- Long side member of a cart's frame. It carries the load tray and walls in an electronics bay.
- Datum: the frame's rear corner, on the member's centreline; y runs forward. The front corner is at y = 796.5. End members of equal section meet it square at both corners.
- Legs stand underneath at y = 148 to 220 and 644 to 716.
- Load: 750 N midway between the legs, with bumps on top.
- The bay's contents reach 34.5 mm above the member's underside.
- M6 tray screws come up from below at y = 305 and 477, 1 mm inboard of the centreline. Each runs in a 10 mm sleeve that takes the clamping force.
- M4 screws enter from above at y = 696 and 728.
- Outdoors, wet. 1,000 a year, half for each side; one part for both is wanted.

Bending over the 424 mm between the legs governs: 750 x 424 / 4 = 80 N m. I take S355 rectangular tube, 40 high, 20 wide, with 2 mm walls. Where the sleeve holes pierce top and bottom the section modulus is about 1,330 mm³, so the stress is 60 MPa. That leaves nearly six times for bumps. The 40 mm height also covers the bay's contents.

The tube is sawn with a 45° mitre at each end, so the frame's corners close without caps. It is 816.5 mm long on the outside.

The sleeve holes are 10.2 mm and chamfered to 11.8 mm, so the sleeve's weld can be dressed flush. Rivet nuts take the M4 screws, and their 6 mm holes go through both the top and the bottom wall. Turned over, the same rail then fits the other side, and the unused lower holes let water out.

CAD program (CadQuery, mm):

```python
"""Side rail, drawn along z from the frame's rear corner: z here is the brief's y, and +x is the frame's outside.
The y in the constants counts from the tray's middle, 348 mm ahead of that corner."""

import cadquery as cq

SEAM = 0.1  # root gap of the weld, all round the sleeve
RIVET_NUTS = {4: (6, 9, 1, 9.5, 4.5, 4.7), 6: (9, 13, 1.5, 14, 6.5, 7.2)}  # hole, flat head, its height, depth, thread, neck
FRAME_W = 380
FRAME_REAR = -358
FRAME_FRONT = 458.5
TUBE_W, TUBE_H, TUBE_WALL, TUBE_R = 20, 40, 2, 3
RAIL_X, RAIL_FROM, RAIL_TO = (FRAME_W - TUBE_W) / 2, FRAME_REAR + TUBE_W / 2, FRAME_FRONT - TUBE_W / 2
SLATS = 8
SLAT_PITCH = 86
SLAT_Y = [(k - (SLATS - 1) / 2) * SLAT_PITCH for k in range(SLATS)]
SCREWED_Y = [SLAT_Y[3], SLAT_Y[5]]
LEDGE_SCREW_Y = -RAIL_FROM
TRAY_SCREW_X = RAIL_X - 1
SLEEVE_D = 10
SLEEVE_CHAMFER = 11.8
SLEEVE_HOLE = SLEEVE_D + 2 * SEAM
BASE_SCREW_Y = 380


def bar(w, h, r, length):
    """Rounded bar along z, longer than the tube by w at each end."""
    return (
        cq.Workplane("XY", origin=(0, 0, -TUBE_W))
        .rect(w, h)
        .extrude(length + 2 * TUBE_W)
        .edges("|Z")
        .fillet(r)
    )


def frame_tube(length):
    """Rectangular tube along z with mitred ends."""
    w = TUBE_W
    mitred = (
        cq.Workplane("XZ")
        .polyline([(-w, w), (w, -w), (w, length + w), (-w, length - w)])
        .close()
        .extrude(TUBE_H, both=True)
    )
    return (
        bar(TUBE_W, TUBE_H, TUBE_R, length)
        .cut(bar(TUBE_W - 2 * TUBE_WALL, TUBE_H - 2 * TUBE_WALL, TUBE_R - TUBE_WALL, length))
        .intersect(mitred)
    )


def side(x, s):
    """Workplane on the tube's top or bottom wall, facing out, with its x along the rail."""
    return cq.Workplane(cq.Plane(origin=(x, s * TUBE_H / 2, 0), xDir=(0, 0, 1), normal=(0, s, 0)))


rail = frame_tube(RAIL_TO - RAIL_FROM)

# in both walls, so that one rail serves both sides; the lower ones drain it
rail = (
    rail.copyWorkplane(side(0, 1))
    .pushPoints([(y - RAIL_FROM, 0) for y in (LEDGE_SCREW_Y, BASE_SCREW_Y)])
    .hole(RIVET_NUTS[4][0])
)

for s in (-1, 1):
    rail = (
        rail.copyWorkplane(side(TRAY_SCREW_X - RAIL_X, s))
        .pushPoints([(y - RAIL_FROM, 0) for y in SCREWED_Y])
        .cskHole(SLEEVE_HOLE, SLEEVE_CHAMFER, 90)  # takes the sleeve's weld, dressed flush
    )

result = rail
```
